This upper housing closes a model-car servo's greased gearbox against splashes and hangs the servo from its tray; 30,000 are needed a year. From the centre of the 20 × 40.2 mm case's top face, y toward the lead, it holds a 6 × 10 × 3 mm bearing at y = 10.1 under a 6 × 1 mm shaft O-ring, and 4 × 2 mm bushes at y = −0.7 and −9.7, all from z = 12.1; 2 mm screws rise at (±7.7, ±17.8) to z = 7.9 through deck sockets 3.86 mm across and 2.3 mm deep, and M1.6 screws pass down at (±7.9, 3.5). The tray meets it at z = 3.9 with 4.5 mm rubber mounts at 48.5 × 10 mm, the bearing pushes sideways with 170 N, and a 2 mm pin on the output gear, circling at 6.05 mm radius up to z = 11.5, must stop 95° either side of the lead direction against 241 N. The housing stands on six pads of the deck at z = 0.1, and its rim seals on a 0.5 mm wide silicone gasket in the case's top face, 18.24 × 38.44 mm along its middle.

The cover must hold three shaft ends in line, carry the mounts and seal, so one PA6-GF30 moulding does it all. Everything inside draws straight down, with walls near 1.2 mm and about 1° of draft.

The bearing seat is 9.95 mm and the bush seats 3.96 mm, both light presses. The O-ring's room is 7.6 mm across, which squeezes the cord by about a fifth on a 6 mm shaft.

The four screw bosses are also dowels, 3.9 mm across at the rim, so they push into the deck's sockets and locate the cover. Above a clearance hole, their pilots narrow to 1.6 mm for screws that form their own thread. Two pillars beside each M1.6 screw take its pull down to the deck.

The stop lugs begin at z = 9.15 and so overlap the pin by 2.35 mm. The ears are 2.5 mm thick, with a gusset in the middle of each.

CAD program (CadQuery, mm):

```python
"""Gear cover."""

from math import cos, radians, tan
import cadquery as cq

body_w, body_l, corner_r = 20, 40.2, 1.3
wall, draft_angle, inside_r, lead_in = 1.2, 1, 0.4, 0.3
screw_x, screw_y = 7.7, 17.8  # the four long screws
tie_x, tie_y = 7.9, 3.5  # the two top screws
corners = [(sx * screw_x, sy * screw_y) for sx in (1, -1) for sy in (1, -1)]
ties = [(tie_x, tie_y), (-tie_x, tie_y)]


class Gear:
    def __init__(self, module, teeth, shift):
        self.module, self.teeth, self.shift = module, teeth, shift


motor_gear, wheel_1 = Gear(0.3, 10, 0.4), Gear(0.3, 50, -0.4)
wheel_3 = Gear(0.3, 47, -0.3)
pinion_3, output_gear = Gear(0.4, 13, 0.3), Gear(0.4, 41, -0.3)


def tip_d(gear):
    return gear.module * (gear.teeth + 2 + 2 * gear.shift)


def centres(a, b):
    return a.module * (a.teeth + b.teeth) / 2


output_y = body_l / 2 - 10
middle_y = output_y - centres(pinion_3, output_gear)
motor_y = middle_y - centres(motor_gear, wheel_1)
pinion_1_l = 4
pinion_3_l = 7.2
output_b = 4
bush_d = 4
bush_l = 2
bush_press = 0.04
end_play = 0.1  # at each thrust face; with all of it taken up, gears that overlap stay 0.3 apart
deck_t = 1.4
pinion_1_z = bush_l - deck_t + end_play
pinion_3_z = pinion_1_z + pinion_1_l + end_play
cover_bush_z = pinion_3_z + pinion_3_l + end_play
output_z = 2.6
bearing_d, bearing_b = 10, 3
upper_bearing_z = cover_bush_z
upper_seat_d = bearing_d - 0.05
hub_h = 2.3
gear_top = hub_h + output_b
stop_pin_d = 2
stop_pin_r = 6.05
stop_angle = 95
roof_h, front_h, back_h = 14.9, 11.9, 13.1  # the roof, and its height at the two ends
front_ridge_y, back_ridge_y, edge_r, blend_r = -1.9, 13.2, 0.35, 0.3
pad_w, pad_h, pad_back_y, pad_front_y, pad_nose = 17.3, 15.1, 0.3, -15.6, 30
label_w = 16
label_l = 12.8
label_r = 0.7
label_y = -8.1
label_recess = 0.15
boss_d, boss_top_d, boss_h, boss_chamfer_h, shaft_hole_d = 14, 11.8, 16.9, 0.7, 6.3
tie_notch_w, tie_seat_z = 3.2, 14
tie_hole_d, tie_way_d = 1.7, 1.95  # the screw's way, at its seat and at the rim
pillar_x, pillar_t, pillar_pitch = 7.7, 1, 3.2  # a pillar on each side of it
ear_span, ear_w, ear_t, ear_z, ear_r = 54, 17.8, 2.5, 3.9, 1.8
mount_x, mount_y, mount_d, mount_slot = 5, 24.25, 4.5, 2.7  # standard servo mounting, 48.5 x 10
gusset_w, gusset_l, gusset_h, gusset_nose, gusset_r = 1.6, 3.7, 1.95, 0.35, 0.2
seal_room_d = 7.6
seal_room_h = 1.2
lug_x, lug_l, lug_gap = 4, 3.6, 0.25  # the stop lugs, and their gap over the output gear
pilot_d, pilot_end_d, pilot_z = 1.8, 1.6, 10  # cored with draft for the long screws, 1.7 where they grip
dowel_r = 1.95
dowel_taper = 0.01
room_r = 1.15
seam = 0.1  # the gear cover stands on six pads of the deck and clamps it; its rim stays this far off the case, on the gasket
screw_hole_d = 2.15
rim_h = 2.4
slope = tan(radians(draft_angle))


def rounded(width, length, r):
    return cq.Sketch().rect(width, length).vertices().fillet(r)


def side_block(width, *points):
    """(y, z) points of a side view, extruded to a width."""
    return cq.Workplane("YZ").polyline(points).close().extrude(width / 2, both=True)


def roof_line(drop=0):
    """The gear cover seen from the side."""
    end = body_l / 2
    return side_block(2 * body_w, (-end, -1), (end, -1), (end, back_h - drop), (back_ridge_y, roof_h - drop),
                      (front_ridge_y, roof_h - drop), (-end, front_h - drop))


def around_roof(edge):
    """The edges between the roof and the walls, without the ridges."""
    c = edge.Center()
    return c.z > front_h - 2 and (abs(c.x) > 5 or abs(c.y) > screw_y)


def pad_block(width, *points):
    """A block with this side view, its side walls drafted by 2 degrees from the width at its top."""
    top = max(z for _, z in points)
    half, spread = width / 2, 4 * tan(radians(2))
    front = (
        cq.Workplane("XZ")
        .polyline([(-half - spread, top - 4), (half + spread, top - 4), (half, top), (-half, top)])
        .close()
        .extrude(body_l / 2, both=True)
    )
    return side_block(body_w, *points).intersect(front)


def turned(y, *points):
    """(radius, height) points of a turned piece."""
    return cq.Workplane("YZ", origin=(0, y, 0)).polyline(points).close().revolve(360, (0, 0, 0), (0, 1, 0))


def copies(solid, places, z=0):
    return cq.Workplane(obj=cq.Compound.makeCompound(
        [solid.moved(cq.Location(cq.Vector(x, y, z))) for x, y in places]))


def cones(r1, r2, height, places, z=0):
    return copies(cq.Solid.makeCone(r1, r2, height), places, z)


def cylinders(r, height, places, z=0):
    return copies(cq.Solid.makeCylinder(r, height), places, z)


def posts(width, length, height, places, z=0):
    """Rectangular posts that widen toward the ceiling by 0.5 degrees a side."""
    spread = 2 * height * tan(radians(0.5))
    post = (
        cq.Workplane("XY")
        .rect(width, length)
        .workplane(offset=height)
        .rect(width + spread, length + spread)
        .loft(ruled=True)
    )
    return copies(post.val(), places, z)


def blend(body, raised):
    """Join a raised piece to the body and round the corner between them."""
    def on_both(edge):
        middle = cq.Vertex.makeVertex(*edge.positionAt(0.5).toTuple())
        return max(middle.distance(body.val()), middle.distance(raised.val())) < 0.001

    return body.union(raised).edges().filter(on_both).fillet(blend_r)


def ear_plan(inset=0):
    """The two ears with their mounting holes, open to the ends."""
    x = mount_x + mount_slot / 2 + 0.2
    mouths = (cq.selectors.BoxSelector((-x, mount_y + 1, -1), (x, ear_span, 1))
              + cq.selectors.BoxSelector((-x, -ear_span, -1), (x, -mount_y - 1, 1)))
    return (
        rounded(ear_w - 2 * inset, ear_span - 2 * inset, ear_r - inset)
        .reset()
        .rarray(2 * mount_x, 2 * mount_y, 2, 2)
        .circle(mount_d / 2 + inset, mode="s")
        .reset()
        .rarray(2 * mount_x, ear_span, 2, 2)
        .rect(mount_slot + 2 * inset, 4, mode="s")
        .reset()
        .clean()
        .vertices(mouths)
        .fillet(0.35 - inset)
        .reset()
    )


def cover_skin():
    """The outside of the gear cover, solid."""
    end = body_l / 2
    pad = pad_block(
        pad_w, (pad_front_y - 4 * tan(radians(pad_nose)), pad_h - 4), (pad_back_y, pad_h - 4),
        (pad_back_y, pad_h), (pad_front_y, pad_h)
    ).edges("not <Z").fillet(edge_r)
    ears = (
        cq.Workplane("XY", origin=(0, 0, ear_z))
        .placeSketch(ear_plan(), ear_plan(ear_t * slope).moved(cq.Location(cq.Vector(0, 0, ear_t))))
        .loft(ruled=True)
        .faces(">Z")
        .edges()
        .fillet(0.2)
    )
    top = ear_z + ear_t
    gusset = (
        side_block(gusset_w, (end - 0.5, top - 0.5), (end + gusset_l, top - 0.5),
                   (end + gusset_l, top + gusset_nose), (end - 0.5, top + gusset_h))
        .edges()
        .filter(lambda e: e.Center().y > end and e.Center().z > top - 0.4)
        .fillet(gusset_r)
        .mirror("XZ", union=True)
    )
    # where the ears meet the end walls
    root = end - top * slope
    ear_blend = (
        cq.Workplane("YZ", origin=(0, root, top))
        .placeSketch(
            cq.Sketch().rect(2 * blend_r, 2 * blend_r).push([(blend_r, blend_r)]).circle(blend_r, mode="s").reset()
        )
        .extrude(ear_w / 2 - 0.25, both=True)
        .mirror("XZ", union=True)
    )
    boss = turned(
        output_y, (0, back_h - 0.5), (boss_d / 2 + 0.06, back_h - 0.5), (boss_d / 2, boss_h - boss_chamfer_h),
        (boss_top_d / 2, boss_h), (0, boss_h)
    ).edges("%CIRCLE and (not <Z)").fillet(edge_r)
    skin = (
        cq.Workplane("XY", origin=(0, 0, seam))
        .placeSketch(rounded(body_w, body_l, corner_r))
        .extrude(pad_h, taper=draft_angle)
        .intersect(roof_line())
        .edges()
        .filter(around_roof)
        .fillet(edge_r)
    )
    for raised in (boss, pad):  # both blend into the roof
        skin = blend(skin, raised)
    # under the ears the wall is drafted toward the rim
    under_ears = side_block(ear_w - 0.5, (-end + 0.05, seam), (end - 0.05, seam), (end + 0.1, ear_z), (-end - 0.1, ear_z))
    return skin.union(ears).union(ear_blend).union(gusset).union(under_ears)


def cover_room():
    """The room inside the gear cover, with the bosses that hang into it."""
    ceiling = roof_h - wall
    lug_y = stop_pin_r * cos(radians(stop_angle)) - stop_pin_d / 2
    under_pad = pad_block(pad_w - 2 * wall, (pad_front_y - 1.6, ceiling - 4), (pad_back_y, ceiling - 4),
                          (pad_back_y, ceiling), (pad_front_y + 0.7, ceiling))
    room = (
        cq.Workplane("XY")
        .placeSketch(rounded(2 * (screw_x + room_r), 2 * (screw_y + room_r), room_r))
        .extrude(roof_h, taper=draft_angle)
        .intersect(roof_line(wall))
        .edges()
        .filter(around_roof)
        .fillet(inside_r)
        .union(under_pad)
    )
    # bosses for the long screws
    room = room.cut(cones(dowel_r, dowel_r + dowel_taper * ceiling, ceiling, corners))
    # two pillars take each top screw's pull down to the deck
    pillars = [(sx * (pillar_x + 1), tie_y + sy * pillar_pitch / 2) for sx in (1, -1) for sy in (1, -1)]
    room = room.cut(posts(2, pillar_t, ceiling, pillars))
    room = room.cut(cylinders(tie_notch_w / 2 + 0.9, 2, ties, tie_seat_z - wall))
    boss_z = cover_bush_z + 0.2
    for y, d in ((output_y, bearing_d), (middle_y, bush_d), (motor_y, bush_d)):
        room = room.cut(cones(d / 2 + wall, d / 2 + wall + 2 * slope, 2, [(0, y)], boss_z))

    # the two stop lugs fill the corners between the bearing and wheel 3
    lug_z = output_z + gear_top + lug_gap
    lug_h = ceiling - lug_z
    lug_end = (body_w - wall) / 2
    lug_places = [(sx * (lug_x + lug_end) / 2, output_y + lug_y - lug_l / 2) for sx in (1, -1)]
    lugs = posts(lug_end - lug_x, lug_l, lug_h, lug_places, lug_z)
    for y, r in ((output_y, bearing_d / 2 + 0.35), (middle_y, tip_d(wheel_3) / 2 + 0.35)):
        lugs = lugs.cut(cones(r, r - lug_h * tan(radians(0.5)), lug_h, [(0, y)], lug_z))
    room = room.cut(lugs)

    # seats of the bearing, the shaft seal and the two bushes
    seat_r, top = upper_seat_d / 2, upper_bearing_z + bearing_b
    room = room.union(turned(
        output_y, (0, upper_bearing_z), (seat_r + 0.3, upper_bearing_z), (seat_r, upper_bearing_z + 0.5), (seat_r, top),
        (seat_r - 0.6, top), (seat_r - 0.6, top + 0.1), (seal_room_d / 2 + 0.2, top + 0.1),
        (seal_room_d / 2, top + 0.3), (seal_room_d / 2, top + seal_room_h), (0, top + seal_room_h)))
    bush_r = (bush_d - bush_press) / 2
    bushes = [(0, middle_y), (0, motor_y)]
    room = room.union(cylinders(bush_r, bush_l, bushes, cover_bush_z))
    room = room.union(cones(bush_r + 0.4, bush_r - 0.1, 0.5, bushes, boss_z - 0.1))

    room = room.union(cones(pilot_d / 2, pilot_end_d / 2, pilot_z, corners))
    room = room.union(cones(screw_hole_d / 2 + dowel_taper * rim_h, screw_hole_d / 2, rim_h, corners))
    room = room.union(cones(screw_hole_d / 2, pilot_end_d / 2, lead_in, corners, rim_h))
    # the top screws' ways flute the side walls
    return room.union(cones(tie_way_d / 2, tie_hole_d / 2, tie_seat_z, ties))


skin, room = cover_skin(), cover_room()
shaft_hole = cylinders(shaft_hole_d / 2, boss_h, [(0, output_y)], upper_bearing_z)
tie_notches = (
    cq.Workplane("XY", origin=(0, 0, tie_seat_z))
    .pushPoints([(x + (2 if x > 0 else -2), y) for x, y in ties])
    .slot2D(4 + tie_notch_w, tie_notch_w)
    .extrude(2)
)
label = (
    cq.Workplane("XY", origin=(0, label_y, pad_h))
    .rect(label_w + 0.4, label_l + 0.4)
    .extrude(-label_recess)
    .edges("|Z")
    .fillet(label_r + 0.2)
)
cover = skin.cut(room).cut(shaft_hole).cut(tie_notches).cut(label)

result = cover
```
